The last fork at each end of a roasting spit pushes the row of birds together and must be locked by hand anywhere along the bar. Its hub slides on a 12.7 mm square bar and turns with it. Two 4 mm wire prongs are welded on opposite faces, with their centres 13.1 mm from the bar's axis and at least 18 mm of straight wire along the hub. A bought M5 thumb screw, 40 mm long, bears on the bar from a third side. The bar sags and carries fat, so the hub must not jam on it. It is washed every day. Sixteen are fitted to each oven, which makes 2,400 a year.

The thumb screw decides this piece: it needs a thread that lasts through daily use, and thin sheet would not give one. I saw the hub from 22.2 mm square 304 bar, 20 mm long. That leaves a wall of about 4.4 mm, or five turns of M5.

The hole is drilled 13.5 mm and then broached 13.1 mm square. The drill takes most of the metal, so the broach only cuts the corners. The play of 0.4 mm on the bar lets the hub slide over a little sag and fat. Because the square carries the turning load, the screw only has to stop sliding.

The outside stays as the stock comes. Its flat faces put the prongs at the right distance, and the 20 mm length gives them a straight seat for resistance welding.

The part in OpenSCAD (millimetres):

```openscad
// End hub.

$fn = 96;

SQUARE = 13.1;
SQUARE_PILOT = 13.5;
END_HUB = 22.225;
END_HUB_L = 20;
THUMB_D = 5;

module profile() {
    difference() {
        square(END_HUB, center = true);
        square(SQUARE, center = true);
        circle(d = SQUARE_PILOT);
    }
}

// Round hole through the wall on the -Y side
module thumb() {
    rotate([90, 0, 0])
        cylinder(d = THUMB_D, h = END_HUB);
}

difference() {
    linear_extrude(height = END_HUB_L, center = true)
        profile();
    thumb();
}
```
